A robot's last two axes cross at right angles inside this link, and that crossing is the datum. The pitch joint offers a 65 mm output face at 55 mm, with a 32 mm pilot standing 7.7 mm proud, eight M3 threads and a 3 mm dowel on a 54 mm circle, and the forearm's 96 mm boss ends 63.5 mm from the crossing; on the other axis the link carries the tool's drive, whose 80 mm flange seats at 68 mm on twelve M3 screws on a 74 mm circle, whose 67 mm body reaches back to 8 mm, and whose 84 mm tool flange turns in an 84 × 91 × 4 lip seal at 109.5 to 113.5 mm, with the gripper starting at 118.5 mm. Each joint gives up to 54 N m, coolant mist must stay out, plugs behind the drive must be reachable, and 200 are made a year.

The drive fills the long leg almost to the crossing, so its plugs can only be reached through the outside of the bend. I cut that side off along a slanted plane that runs out square to each leg, and close it with a cover on four M3 screws.

The skin is 96 mm round, to run flush with the forearm's boss. At its narrowest the open arc left by the cut is about 117 mm long. With a 4.5 mm wall, 54 N m gives 3T/(bt²) = about 70 MPa of shear. A 3 mm wall would see over 150 MPa, more than A356 bears, so 4.5 mm it is.

At this number sand casting round a core suits the hollow bend, and both legs are then bored. A 14 mm ledge holds the drive's threads, and 5.5 mm of web stays under the heads of the pitch joint's screws. The mouth is bored to 91 mm, 8 mm deep, so that the seal's floor comes at 109.5 mm. The outside is painted, with the seats left bare.

The part in build123d (millimetres):

```python
"""Wrist housing."""

import math
from functools import cache
from build123d import *

class Sizes:
    """A named set of sizes."""

    def __init__(self, **sizes):
        self.__dict__.update(sizes)


SEAM = 1  # gap between two links
TICK_D, TICK_LENGTH = 1.5, 4  # zero marks at the quarter turns
LEAD_IN = 0.5
PITCH = {2: 0.4, 2.5: 0.45, 3: 0.5, 4: 0.7, 6: 1}
CLEAR = {2: 2.4, 2.5: 2.9, 3: 3.4, 4: 4.5, 6: 6.6}
CAP_HEAD = {2: 3.8, 2.5: 4.5, 3: 5.5, 4: 7, 6: 10}  # ISO 4762
LARGE = Sizes(
    name="Large", size=25, rated=140, peak=204, speed=95,
    od=110, pcd=102, bolts=12, m=4, hat=3.5, hat_bore=92, race=88, race_width=19, spline_od=85, spline=10.5, teeth=63.5, cam=14,
    out_pcd=77, out_bolts=12, out_plate=6, pilot=44, web=8, recess=111, inset=12, case_od=92, case_flange=8,
    stator=85, stack=23, coil=5.5, air=63, rotor_bore=51, rim=2.2, torque=2.4, amps=10.5, peak_amps=12,
    journal=25, bearing=37, bearing_width=7, bearing_name="6805", shaft_bore=20, collar=40, seal=47, cam_pcd=33, cam_m=3, cam_sink=3.2,
    tube=19, tube_bore=14, tail=17, tail_bearing=23, tail_name="6703", plate=9, brake_od=83, brake=21, brake_pcd=75, brake_torque=3.2, phase=2.2,
    front_seal=32, front_seal_width=4, hub_wall=4, hat_ring=93, spline_ring=68,
    long_bolt=40, keeper=30, out_bolt=20, cam_bolt=16, brake_bolt=25,
    grams=dict(hat=150, outer=450, inner=390, spline=190, cam=210, stack=291, coils=170, rotor=191, brake=480, disc=45),
)
MEDIUM = Sizes(
    name="Medium", size=20, rated=64, peak=107, speed=140,
    od=90, pcd=84, bolts=12, m=3, hat=3, hat_bore=76, race=72, race_width=17.5, spline_od=70, spline=7.5, teeth=51, cam=12,
    out_pcd=62, out_bolts=12, out_plate=6, pilot=44, web=8, recess=91, inset=11, case_od=77, case_flange=6.5,
    stator=70, stack=18, coil=5, air=51, rotor_bore=40, rim=2, torque=1.25, amps=8.2, peak_amps=9.5,
    journal=25, bearing=37, bearing_width=7, bearing_name="6805", shaft_bore=20, collar=40, seal=47, cam_pcd=30.5, cam_m=2.5, cam_sink=0.5,
    tube=19, tube_bore=14, tail=17, tail_bearing=23, tail_name="6703", plate=9, brake_od=69, brake=19, brake_pcd=62, brake_torque=1.3, phase=2.2,
    front_seal=32, front_seal_width=4, hub_wall=4, hat_ring=77, spline_ring=54,
    long_bolt=35, keeper=25, out_bolt=20, cam_bolt=16, brake_bolt=25,
    grams=dict(hat=90, outer=290, inner=240, spline=105, cam=100, stack=161, coils=110, rotor=113, brake=310, disc=35),
)
SMALL = Sizes(
    name="Small", size=17, rated=30, peak=54, speed=180,
    od=80, pcd=74, bolts=12, m=3, hat=3, hat_bore=66, race=63, race_width=15, spline_od=60, spline=6.5, teeth=43.5, cam=10.5,
    out_pcd=54, out_bolts=8, out_plate=4.5, pilot=32, web=5.5, recess=86, inset=8, case_od=67, case_flange=5,
    stator=60, stack=10, coil=4.5, air=43, rotor_bore=33, rim=1.8, torque=0.5, amps=4.6, peak_amps=7,
    journal=17, bearing=26, bearing_width=5, bearing_name="6803", shaft_bore=13.5, collar=28, seal=35, cam_pcd=23.5, cam_m=2, cam_sink=2.2,
    tube=13, tube_bore=9, tail=12, tail_bearing=18, tail_name="6701", plate=7, brake_od=59, brake=13, brake_pcd=53, brake_torque=0.55, phase=1.7,
    front_seal=23, front_seal_width=3, hub_wall=2.5, hat_ring=67, spline_ring=46,
    long_bolt=30, keeper=22, out_bolt=16, cam_bolt=12, brake_bolt=16,
    grams=dict(hat=65, outer=205, inner=160, spline=68, cam=62, stack=70, coils=66, rotor=53, brake=165, disc=22),
)
WASHER = 0.7
DOWEL = 3
SEAL_SINK = 0.5
TRACK_RELIEF = 0.1
PLATE_SHOULDER = 1
PLATE_FLANGE = 1.5
RING_WIDTH = 4
RING_GAP = 0.5
READER = 1
READ_HEAD = 1
TAIL_WIDTH = 4
END_FLOOR = 3
BOARD_GAP = 2.5
for d in (LARGE, MEDIUM, SMALL):
    d.top = d.hat + 1 + d.race_width + d.spline  # front of the gear unit
    d.face = d.top + d.out_plate  # where the next link is bolted on
    d.front = d.top + max(0.5, d.cam_m - d.cam_sink + 0.7)  # the front bearing clears the heads of the wave generator's screws
    d.washer_seat = d.front + d.bearing_width + WASHER
    d.seal_seat = d.washer_seat + SEAL_SINK + d.front_seal_width
    d.nose = d.seal_seat + d.hub_wall
    d.out_od = d.spline_od + 5
    d.seat = d.face + d.case_flange  # from that face down to the seat in the carrying link
    d.stack_front = -d.case_flange - 1 - d.coil
    d.stack_back = d.stack_front - d.stack
    d.plate_front = d.stack_back - d.coil - 1
    d.back = d.plate_front - d.plate
    d.case_end = d.back + PLATE_SHOULDER
    d.cap_rim = d.case_end - PLATE_FLANGE
    d.brake_back = d.back - d.brake
    d.fast = d.brake_back - RING_GAP  # where the two encoder rings are set
    d.slow = d.fast - RING_WIDTH - RING_GAP
    d.end_floor = d.slow - RING_WIDTH - RING_GAP - READ_HEAD - READER
    d.end_back = d.end_floor - END_FLOOR
    d.tube_end = d.end_floor - TAIL_WIDTH
    d.board_front = d.end_back - BOARD_GAP
    d.hub, d.ring_seat, d.track = d.journal - 0.2, d.journal - 1, d.journal - TRACK_RELIEF
    d.lead_radius = d.stator / 2 - 4
WALL = 4.5
GASKET = 0.8
LEDGE = 14
CORE_EDGE = 3
FLUTE_IN = 3.6
FLUTE_BOSS = 11
COVER_TAP = 8
SEAL_REBATE = 2
SHOULDER_WALL, ELBOW_WALL = 10, 8  # in the bend, where the cover leaves half a pipe to carry the arm
GUSSET, GUSSET_LENGTH = 6, 12  # from the shoulder's web to its wall, behind the two tight corners of the rim
SHOULDER = Sizes(name="Shoulder", r=60, seal=115, wall=2.8, cast_wall=SHOULDER_WALL, bend=72, short=91, long=161, held=LARGE, on=LARGE, inset=LARGE.inset,
                 rim=[(68, -90, 0), (68, 8, 6), (10, 8, 20), (10, 79, 28), (-90, 79, 0)], flutes=(-45, 0, 45))
ELBOW = Sizes(name="Elbow", r=51.5, seal=95, wall=3.6, cast_wall=ELBOW_WALL, bend=72, short=100, long=169, held=MEDIUM, on=MEDIUM, inset=MEDIUM.inset,
              rim=[(74, -90, 0), (74, 18, 20), (9, 18, 20), (9, 87, 22), (-90, 87, 0)], flutes=(-45, 0, 45))
WRIST = Sizes(name="Wrist", r=48, seal=91, wall=2.5, cast_wall=WALL, bend=55, short=63, long=118, held=SMALL, on=SMALL, inset=-15,
              rim=[(49, -90, 0), (49, -26, 30), (8, 53, 14), (-90, 53, 0)], flutes=(-30, 30))
TOOL_SEAL_SEAT = 8
DOWN = (Align.CENTER, Align.CENTER, Align.MAX)


def polar(radius, angle, z=0):
    return radius * math.cos(math.radians(angle)), radius * math.sin(math.radians(angle)), z


def circle_of(pcd, angles, z=0):
    return [polar(pcd / 2, angle, z) for angle in angles]


def between(count):
    """Even angles that leave the quarter turns free."""
    return [(k + 0.5) * 360 / count for k in range(count)]


def turned(profile):
    """The solid of a closed (radius, z) profile; a third number breaks that corner at 45 degrees."""
    with BuildPart() as body:
        with BuildSketch(Plane.XZ):
            Polygon(*broken(profile), align=None)
        revolve(axis=Axis.Z)
    return body.part


def broken(profile):
    points = []
    for before, (r, z, *size), after in zip(profile[-1:] + profile, profile, profile[1:] + profile[:1]):
        for other in (before, after) if size else (None,):
            step = (Vector(other[:2]) - Vector(r, z)).normalized() * size[0] if other else Vector()
            points.append((round(r + step.X, 4), round(z + step.Y, 4)))
    area = sum(a[0] * b[1] - a[1] * b[0] for a, b in zip(points, points[1:] + points[:1]))
    return points if area > 0 else points[::-1]


def rounded(corners):
    """A face in XY through (x, y, radius) corners."""
    with BuildSketch() as shape:
        Polygon(*broken([c[:2] for c in corners]), align=None)
        for x, y, radius in corners:
            if radius:
                fillet(shape.vertices().sort_by_distance((x, y, 0))[0], radius)
    return shape.sketch


def mirrored(half):
    return [*half, *[(-x, *rest) for x, *rest in reversed(half)]]


def flared(radius, length, angle):
    """A half circle whose sides run on along x and open by an angle."""
    x, y, _ = polar(radius, 90 + angle)
    wide = y + (length - x) * math.tan(math.radians(angle))
    with BuildSketch() as shape:
        with BuildLine():
            ThreePointArc((x, y), (-radius, 0), (x, -y))
            Polyline((x, -y), (length, -wide), (length, wide), (x, y))
        make_face()
    return shape.sketch


def tapped(m, depth):
    """A blind thread down from z = 0, with its core hole three pitches deeper."""
    core, floor = (m - PITCH[m]) / 2, depth + 3 * PITCH[m]
    return turned([(0, 0), (m / 2, 0), (m / 2, -depth), (core, -depth), (core, -floor), (0, -floor - 0.6 * core)])


def spread(tool, places, frame=Location()):
    """Copies of a cutting solid at points or planes."""
    return [frame * (p.location if isinstance(p, Plane) else Location(p)) * tool for p in places]


def bores(diameter, depth):
    return Solid.make_cylinder(diameter / 2, depth, Plane.XY.offset(-depth))


def ticks(radius, frame, z):
    """Zero marks on the skin, from z down."""
    return spread(bores(TICK_D, TICK_LENGTH), circle_of(2 * radius, range(0, 360, 90), z), frame)


def seat_room(d, end, seal, stock=0):
    """The room for a drive in its carrying link, whose rim lies at z = end; z = 0 is the drive's output face."""
    recess, bore, floor = d.recess / 2 - stock, d.case_od / 2 - stock, -d.seat + stock
    mouth = [(recess, end + stock)] if stock else [(recess, end - SEAL_REBATE), (seal / 2, end - SEAL_REBATE), (seal / 2, end)]
    lead, corner = ((), (CORE_EDGE,)) if stock else ((LEAD_IN,), ())
    return turned([(0, -d.seat - LEDGE - 1), (bore, -d.seat - LEDGE - 1), (bore, floor, *lead), (recess, floor, *corner), *mouth, (0, end + stock)])


def ledge(d, skin, slope=1):
    """The shelf that a drive is bolted to, blended into the wall behind it."""
    back, inner = -d.seat - LEDGE, d.case_od / 2 - 3
    return [(inner, back), (d.case_od / 2 + 2, back), (skin - 2, back - slope * (skin - 4 - d.case_od / 2))]


def seat_threads(d, frame):
    return spread(tapped(d.m, seat_depth(d)), circle_of(d.pcd, between(d.bolts), -d.seat), frame)


def seat_depth(d):
    return d.long_bolt - d.case_flange - d.hat - d.race_width + 2 * PITCH[d.m]


def web_room(d, stock=0):
    """What is cut from the web that bears on a drive's output face (z = 0)."""
    recess, pilot = d.out_od / 2 + 2 - stock, d.pilot / 2 - stock
    lead, corner = ((), (CORE_EDGE,)) if stock else ((LEAD_IN,), ())
    return turned([(0, -d.inset - 5), (recess, -d.inset - 5), (recess, -stock, *corner), (pilot, -stock, *lead), (pilot, d.web + 3), (0, d.web + 3)])


def web_holes(d, frame):
    bolts = circle_of(d.out_pcd, between(d.out_bolts), d.web)
    faces = [(x, y, z + 2) for x, y, z in bolts]
    dowel = [polar(d.out_pcd / 2, 270, d.web + 2)]
    return [*spread(bores(CLEAR[d.m], d.web), bolts, frame), *spread(bores(CAP_HEAD[d.m] + 1, 2), faces, frame), *spread(bores(DOWEL + 0.03, d.web + 2), dowel, frame)]


for m in (SHOULDER, ELBOW, WRIST):
    m.seat = Location((0, 0, m.long + m.inset))
    m.web = Plane((m.short - m.on.inset, 0, 0), x_dir=(0, 0, 1), z_dir=(-1, 0, 0)).location
    m.short_rim, m.long_rim, out = m.rim[0][0] + GASKET, m.rim[-1][1] + GASKET, m.r - FLUTE_IN
    m.screws = [Plane((m.short_rim, polar(out, a)[1], -polar(out, a)[0]), x_dir=(0, 0, -1), z_dir=(-1, 0, 0)) for a in m.flutes]
    m.screws += [Plane((-polar(out, a)[0], polar(out, a)[1], m.long_rim), x_dir=(-1, 0, 0), z_dir=(0, 0, -1)) for a in m.flutes]


@cache
def pipe_bend(m, radius, past=0, open_side=False):
    """A round bar along the module's centre line; with `open_side` it flares toward the inside of the bend, as a mould's core must."""
    short, long = m.short - SEAM / 2 + past, m.long - SEAM / 2 + past
    with BuildPart() as bar:
        with BuildLine(Plane.XZ) as path:
            FilletPolyline((short, 0), (0, 0), (0, long), radius=m.bend)
        with BuildSketch(Plane((short, 0, 0), x_dir=(0, 0, 1), z_dir=(-1, 0, 0))):
            if open_side:
                add(flared(radius, 22, 1))
            else:
                Circle(radius)
        sweep(path=path.wire())
    return bar.part


@cache
def cover_zone(m, grown=0):
    """The outer side of the bend, which the cover takes."""
    with BuildPart() as zone:
        with BuildSketch(Plane.XZ):
            add(rounded([*m.rim, (-90, -90, 0)]))
            if grown:
                offset(amount=grown, kind=Kind.INTERSECTION)
        extrude(amount=2 * m.r, both=True)
    return zone.part


@cache
def module_room(m, stock=0):
    """All that is hollow in a housing: the bend between web and ledge, and the mouths of both legs."""
    end, inner, back = -m.inset - SEAM / 2, m.r - m.cast_wall, m.on.web + 1
    with BuildPart() as room:
        add(pipe_bend(m, inner))
        if m is SHOULDER:
            with BuildSketch(Plane(m.web * Plane.YZ.location)):  # the room narrows between the gussets
                add(rounded(mirrored([(inner - GUSSET, back, CORE_EDGE), (inner + GUSSET, back + 2 * GUSSET_LENGTH, 0), (inner + GUSSET, m.short + m.r, 0)])))
            extrude(amount=m.long, both=True, mode=Mode.INTERSECT)
        add(m.seat * turned([(0, -m.held.seat - LEDGE), *ledge(m.held, m.r, 0.3 if m is WRIST else 1), (m.r - 2, end + 1), (0, end + 1)]), mode=Mode.SUBTRACT)
        add(m.web * turned([(0, -m.on.inset), (m.r - 2, -m.on.inset), (m.r - 2, back + m.cast_wall - 2 + CORE_EDGE), (inner - CORE_EDGE, back), (0, back)]), mode=Mode.SUBTRACT)
        add(spread(turned([(0, 1), (FLUTE_BOSS / 2, 1), (FLUTE_BOSS / 2, -11), (0, -11 - FLUTE_BOSS)]), m.screws), mode=Mode.SUBTRACT)  # bosses of the cover's screws
        add([m.seat * seat_room(m.held, end, m.seal, stock), m.web * web_room(m.on, stock)])
    return room.part


m = WRIST

with BuildPart() as housing:
    add(pipe_bend(m, m.r))
    add(cover_zone(m, GASKET), mode=Mode.SUBTRACT)
    add(module_room(m), mode=Mode.SUBTRACT)
    if m is WRIST:  # seat of the tool flange's lip seal
        with Locations((0, 0, m.long - SEAM / 2)):
            Cylinder(m.seal / 2, TOOL_SEAL_SEAT, align=DOWN, mode=Mode.SUBTRACT)
    add(seat_threads(m.held, m.seat) + web_holes(m.on, m.web) + spread(tapped(3, COVER_TAP), m.screws), mode=Mode.SUBTRACT)
    add(ticks(m.r, Location(), m.long - SEAM / 2) + ticks(m.r, m.web, TICK_LENGTH + SEAM / 2 - m.on.inset), mode=Mode.SUBTRACT)

result = housing.part
```
